Each leg of a rolling conveyor needs a foot that joins it to a swivel castor. The leg is a 40 mm square aluminium profile with a 20.6 mm square bore and four M5 threads, 14 mm deep, on a 29 mm square about its axis; the castor sits on the same axis, with an M8 stem 11 mm long and a swivel head 36 mm across that turns directly under the foot. On an uneven floor one castor carries 200 N, with its wheel trailing 18 mm off the axis, and the shop uses 80 of these feet a year.

A flat piece of S235 does this, laser cut to 46 x 66 x 5. Steel lets me weld an M8 nut on top, where the leg's bore hides it. Plate and nut together are 11.5 thick, so the 11 mm stem stays inside.

Four M5 screws go up into the leg's threads. They lie 20.5 from the axis, so even cap heads, 8.5 across, would reach under the 36 mm swivel head and foul it. The holes are therefore countersunk from below. The sinks go 2.85 deep and leave over 2 mm of plate.

The trailing wheel bends the plate with 200 x 18 = 3,600 N mm. Across the 9 mm stem hole, 37 mm of width remains, which gives 3,600 / (37 x 25 / 6) = 23 MPa. Four plain 5.5 holes sit near the corners.

CAD program (CadQuery, mm):

```python
"""Castor plate."""

import cadquery as cq

CLEAR = {2: 2.4, 2.5: 2.9, 3: 3.4, 4: 4.5, 5: 5.5, 6: 6.6, 8: 9, 12: 13.5}
HEADS = {
    "ISO4762": {2: (3.8, 2, 1.5), 2.5: (4.5, 2.5, 2), 3: (5.5, 3, 2.5), 4: (7, 4, 3), 5: (8.5, 5, 4), 6: (10, 6, 5)},
    "ISO7380": {3: (5.7, 1.65, 2), 4: (7.6, 2.2, 2.5), 5: (9.5, 2.75, 3)},
    "ISO10642": {3: (6.72, 1.86, 2), 4: (8.96, 2.48, 2.5), 5: (11.2, 3.1, 3)},
}
LEG_PORTS = 29
CASTOR_PLATE = (46, 66, 5)

width, length, t = CASTOR_PLATE
plate = (
    cq.Workplane("XY")
    .box(width, length, t, centered=(True, True, False))
    .edges("|Z")
    .fillet(4)
    .faces("<Z")
    .workplane(origin=(0, 0, 0))
    .rarray(LEG_PORTS, LEG_PORTS, 2, 2)
    .cskHole(CLEAR[5], HEADS["ISO10642"][5][0], 90)
    .rarray(width - 13, length - 13, 2, 2)
    .hole(CLEAR[5])
    .pushPoints([(0, 0)])
    .hole(CLEAR[8])
)

result = plate
```
